We need the lever that locks three short tools in the tail of a multitool handle, shut and open. Datum: the tools' pivot, x along the handle, y toward its back.

- Handle: a steel channel, 8 mm inside and 10.4 mm outside, open at the back up to x = 31.
- Rocking axis: (11.4, 5.4), on a 1.2 × 10 mm coiled pin; the walls' holes are 1.3 mm.
- Tool tangs: 5.6 mm radius. Shut, each has a flat at y = 4.5 ahead of a step that leans back 9 degrees from x = −0.5; open, a notch in the same place.
- Wall slots for the locking part: x = −0.7 to 1.6 at the floor, the rear edge leaning back to −1 at the wall's top.
- A spring, 4.4 mm wide, pushes up at x = 25.7 with 5 N, or 14 N when pressed.
- The walls' edges, at y = 5.4, stop the press.
- A scissors pad, x = 7.2 to 14.5, must be held down at y = 3.55.

Load: 450 N along x from a tang. Finger force: 35 N at most. Wet pockets. 300,000 a year.

Tooth, rocker and finger pad have different widths and heights, so at 300,000 a year I mould the lever in 420 stainless by metal injection, drill the pin hole and harden to 48 HRC.

The beam is 7.4 mm wide and runs between the walls. Tooth and pad are 9.8 mm wide and reach over them: the tooth's ends lie in the wall slots, which back up the pin, and the pad lands on the walls' edges after 7.5 degrees. By then the tooth has cleared the 5.6 mm tangs by about 0.3 mm.

The tooth is 1.9 mm long at its foot. Its rear face leans 9 degrees, so it wedges against the step and takes up the play of the shut tools. A flat keel at y = 3.6 holds the scissors pad down.

The pad's middle is 11.4 mm from the pin and the spring 14.3 mm, so a full press takes 14 × 14.3 / 11.4 = 18 N. Six grooves across the pad give the finger grip.

The part in CadQuery (millimetres):

```python
"""Lock lever.

The origin is the pivot at the handle's other end, the jaw's; the tools' pivot, the brief's datum, lies at TAIL.
"""

from math import cos, radians, sin, tan
import cadquery as cq

TAIL = cq.Vector(-86.8, -0.8)
LEVER_LIFT = 7.5
CHANNEL_W = 8
FRAME_T = 1.2
WALL_Z = CHANNEL_W / 2 + FRAME_T
TANG_R, TANG_FLAT, TOOTH_ROOM = 5.6, 4.5, 0.2  # the tangs of the inner tools
LEVER_PIN, EAR_R = cq.Vector(-75.4, 4.6), 1.8
LEVER_PIN_D = 1.2
LEVER_PLAY = 0.3
KEEL_Y, KEEL_FROM, KEEL_NOSE = LEVER_PIN.y - EAR_R, -79.5, 2.4  # the lever's flat underside, 1.5 d below its pin, shuts the scissors as they are folded in
TOOTH_BACK, TOOTH_FRONT, TOOTH_TOP, TOOTH_LEAN = -0.5, 1.4, 7.3, 0.45  # about the tail pivot
PAD_FROM, PAD_TO, PAD_TOP, PAD_T, PAD_RISE = -70, -58, 8.3, 1.4, 4
RIBS, RIB_FROM, RIB_PITCH, RIB_GAP = 6, -68, 1.7, 0.9


def outline(corners, half_width):
    """A plate through the corners of an outline, each (x, y) or (x, y, fillet radius)."""
    plate = (
        cq.Workplane("XY", origin=(0, 0, -half_width))
        .polyline([corner[:2] for corner in corners])
        .close()
        .extrude(2 * half_width)
    )
    for x, y, *radius in corners:
        if radius:
            plate = plate.edges("|Z").edges(cq.NearestToPointSelector((x, y, 0))).fillet(radius[0])
    return plate


def tooth():
    """The lever's tooth about the tail pivot."""
    return [(TOOTH_BACK, TANG_FLAT), (TOOTH_FRONT, TANG_FLAT),
            (TOOTH_FRONT, TOOTH_TOP, 0.4), (TOOTH_BACK - TOOTH_LEAN, TOOTH_TOP, 0.7)]


def on_lever(x, below=0):
    """A point on the lever's sloping top, or below it."""
    return x, PAD_TOP - (PAD_TO - x) * tan(radians(PAD_RISE)) - below


def lever_blank():
    root, under = TAIL.x + TOOTH_FRONT, TAIL.y + TANG_R + TOOTH_ROOM
    keel_x = LEVER_PIN.x + EAR_R * tan(radians(LEVER_LIFT / 2))
    nose = (keel_x + KEEL_NOSE * cos(radians(LEVER_LIFT)), KEEL_Y + KEEL_NOSE * sin(radians(LEVER_LIFT)))

    # the beam, between the walls
    beam = outline(
        [(root, under), (KEEL_FROM - 1.5, under, 1), (KEEL_FROM, KEEL_Y, 0.5), (keel_x, KEEL_Y), nose,
         on_lever(PAD_FROM, PAD_T), on_lever(PAD_FROM), on_lever(root - 0.5)],
        CHANNEL_W / 2 - LEVER_PLAY,
    )

    # tooth and ribbed pad, which reach over the walls
    catch = outline(tooth(), WALL_Z - LEVER_PLAY).translate(TAIL)
    pad = outline(
        [on_lever(PAD_TO, PAD_T), (PAD_TO, PAD_TOP, 0.6), on_lever(PAD_FROM), on_lever(PAD_FROM, PAD_T)],
        WALL_Z - LEVER_PLAY,
    )
    gaps = (
        cq.Workplane("XY")
        .pushPoints([on_lever(RIB_FROM + k * RIB_PITCH, -0.1) for k in range(RIBS)])
        .circle(RIB_GAP / 2)
        .extrude(WALL_Z, both=True)
    )
    return beam.union(catch).union(pad.cut(gaps))


pin_hole = (
    cq.Workplane("XY", origin=LEVER_PIN.toTuple())
    .circle(LEVER_PIN_D / 2)
    .extrude(WALL_Z, both=True)
)

result = lever_blank().cut(pin_hole)
```
